A welding transformer of about 26 kg needs a support at its front end that also presses its cores together lengthwise. Datum is the middle of the core's front face. A 1 mm laminate pad, with holes for the tie rods, lies between that face and the support: bare steel would short the edges of the laminations. Two M6 tie rods come through 46 mm either side; a resin casting 51 mm wide and 120 mm high, with 50 mm wide terminals in front, sticks out in the middle and is already in place. The support rests on two 10 mm plate edges, centred 45 mm either side and 68 mm below the datum, with upright M6 threads 25 mm ahead of the support's rear face. The transformer must shift about 1 mm lengthwise before it is fixed. Cooling water may drip. 200 a year.

The casting is in place first, so the clamp has to go round it. I make it a fork, open at the top, that slides up from below: two uprights with a 55 mm gap, joined under the casting by a bar 10 mm high. The bar's upper edge is 62 mm below the datum and clears the casting by 2 mm.

It is one piece of 4 mm S235, laser-cut, folded and zinc-plated. Two feet, 16 mm wide, are bent forward at the lower outer corners, with their soles 68 mm down on the plate edges. Narrow relief cuts separate them from the bar, so the bends don't drag it out of flat.

The tie rods pass through 6.6 mm holes in the uprights, which press on the core through the pad, on both sides of the casting. The feet have slots of 9 × 6.6 mm lengthwise, which lets the transformer move 1.5 mm either way before the M6 screws are tightened.

The part in FreeCAD (millimetres):

```python
"""Front core clamp.

y points up and z forward. The origin is in the clamp's rear face, 1 mm (the pad) ahead of the middle of the core's front face.
"""

import math

import FreeCAD as App
import Part
from FreeCAD import Vector

CHEEK_T = 10
CHEEK_Y = 40
CHEEK_HIGH = 110
CORE_Z = 178
YOKE_T = 4
YOKE_W = 110
YOKE_TOP = 72
YOKE_GAP = 55
YOKE_BAR = (-72, -62)
YOKE_FOOT_Y = 39
TIE_ROD_Y = 46
FRONT_FOOT = (CHEEK_HIGH - CORE_Z, 25, 0)
FOOT_SLOT = 9
CLEAR = {3: 3.4, 4: 4.5, 5: 5.5, 6: 6.6, 8: 9, 10: 11}
FAR = Vector(0, 1, 0)


def rounded(corners):
    """A closed line through (x, y) corners; a third number rounds that corner."""
    points = [Vector(c[0], c[1], 0) for c in corners]
    bends = []
    for i, (x, y, *radius) in enumerate(corners):
        p = points[i]
        if not radius:
            bends.append([p])
            continue
        r = radius[0]
        a = (points[i - 1] - p).normalize()
        b = (points[(i + 1) % len(points)] - p).normalize()
        half_angle = a.getAngle(b) / 2
        reach = r / math.tan(half_angle)
        middle = p + (a + b).normalize() * (r / math.sin(half_angle) - r)
        bends.append([p + a * reach, middle, p + b * reach])
    edges = []
    for i, bend in enumerate(bends):
        edges.append(Part.LineSegment(bends[i - 1][-1], bend[0]).toShape())
        if len(bend) == 3:
            edges.append(Part.Arc(*bend).toShape())
    return Part.Wire(edges)


def outline(corners):
    return Part.Face(rounded(corners))


def round_holes(places, d):
    return [Part.makeCylinder(d / 2, YOKE_T + 2, Vector(x, y, -1)) for x, y in places]


YOKE_FOOT_END = 9  # from the screw to the toe


def yoke_face(foot):
    """The flat part of a core clamp, down to where the bends of its feet begin."""
    knee, relief = foot[0] + 2 * YOKE_T, YOKE_FOOT_Y - YOKE_T
    half = [(YOKE_GAP / 2, YOKE_BAR[1] - foot[2], 2), (YOKE_GAP / 2, YOKE_TOP, 2), (YOKE_W / 2, YOKE_TOP, 10), (YOKE_W / 2, knee), (YOKE_FOOT_Y, knee),
            (YOKE_FOOT_Y, YOKE_BAR[1] + 6, 1.9), (relief, YOKE_BAR[1] + 6, 1.9), (relief, YOKE_BAR[0] - foot[2], 2)]
    return outline(half + [(-x, y, *r) for x, y, *r in reversed(half)])


def foot_slots(sole, middle):
    """The slots of both feet, which run along z."""
    r = CLEAR[6] / 2
    h = FOOT_SLOT / 2 - r
    slots = []
    for s in (-1, 1):
        x = s * (CHEEK_Y + CHEEK_T / 2)
        a, b = Vector(x + r, sole, middle - h), Vector(x + r, sole, middle + h)
        c, d = Vector(x - r, sole, middle + h), Vector(x - r, sole, middle - h)
        slots.append(Part.Face(Part.Wire([
            Part.LineSegment(a, b).toShape(),
            Part.Arc(b, Vector(x, sole, middle + h + r), c).toShape(),
            Part.LineSegment(c, d).toShape(),
            Part.Arc(d, Vector(x, sole, middle - h - r), a).toShape(),
        ])))
    return slots


foot = FRONT_FOOT

sole, toe, knee = foot[0], foot[1] + YOKE_FOOT_END, foot[0] + 2 * YOKE_T
part = yoke_face(foot).extrude(Vector(0, 0, YOKE_T))
part = part.cut(round_holes([(-TIE_ROD_Y, 0), (TIE_ROD_Y, 0)], CLEAR[6]))

section = outline([(knee + 1, 0), (sole, 0, 2 * YOKE_T), (sole, toe), (sole + YOKE_T, toe), (sole + YOKE_T, YOKE_T, YOKE_T), (knee + 1, YOKE_T)])
feet = []
for x in (-YOKE_W / 2, YOKE_FOOT_Y):
    # the section's x runs along y and its y along z
    place = App.Placement(Vector(x, 0, 0), App.Rotation(Vector(1, 1, 1), 120))
    feet.append(section.transformed(place.toMatrix()).extrude(Vector(YOKE_W / 2 - YOKE_FOOT_Y, 0, 0)))
part = part.fuse(feet).removeSplitter()
part = part.cut([slot.extrude(FAR * YOKE_T) for slot in foot_slots(sole, foot[1])])

result = part.removeSplitter()
Part.show(result)
```
